Design a small bush that meters the oil in a gas spring's valve.

It lies in a 9 mm bore in an aluminium piston. One end rests on a shoulder with an 8 mm opening, the other is clamped by the end of a steel rod. Each end also closes the gland of an O-ring: 5 x 1.5 at the shoulder, 4 x 1.5 at the rod. A 4 mm valve stem passes through, and oil leaves along it. Oil comes in by a 2 mm hole in the piston's wall, centred 2.2 mm from the rod's end, at any angle to the bush.

With the valve open, up to 8.7 bar drives the oil, which comes from an annulus of 413 mm². The rod must move no faster than 120 mm/s. Clamping takes 1.5 kN, and a push on the rod can add 1.2 kN. The assembler should not have to look which way round it goes. 20,000 a year.

A part that fits either way round and at any angle needs symmetry and a ring channel. I turn it from C360 brass, which drills cleanly at small diameters.

It is 8.9 mm across and 8 mm long. An outer groove 5 mm wide, with a 7.5 mm root, leaves a 1.5 mm land at each end. Whichever end faces the rod, the groove reaches the piston's oil hole. A single 1.4 mm throttle hole sits at mid-length.

That hole has 1.54 mm². At 8.7 bar the oil leaves at about 28 m/s, so 28,000 x 1.54 / 413 gives about 105 mm/s at most; other passages slow it further. The speed is to be tested.

The 5.3 mm bore leaves a free ring of 9.5 mm² round the stem, yet keeps both O-rings in their glands. At the shoulder, a ring of only 12 mm² carries 2,700 N: 226 MPa, which half-hard bar stands.

CAD program (CadQuery, mm):

```python
"""Valve bush."""

import cadquery as cq

TUBE_D = 28
BUSH_D, BUSH_BORE, BUSH_L, BUSH_GROOVE_D, BUSH_LAND = 8.9, 5.3, 8, 7.5, 1.5  # alike from both ends
THROTTLE_D = 1.4

groove = (
    cq.Workplane("XY", origin=(0, 0, BUSH_LAND))
    .circle(TUBE_D / 2)
    .circle(BUSH_GROOVE_D / 2)
    .extrude(BUSH_L - 2 * BUSH_LAND)
)

throttle = (
    cq.Workplane("ZY", origin=(0, 0, BUSH_L / 2))
    .circle(THROTTLE_D / 2)
    .extrude(BUSH_D)
)

bush = (
    cq.Workplane("XY")
    .circle(BUSH_D / 2)
    .circle(BUSH_BORE / 2)
    .extrude(BUSH_L)
    .cut(groove)
    .cut(throttle)
)

result = bush
```
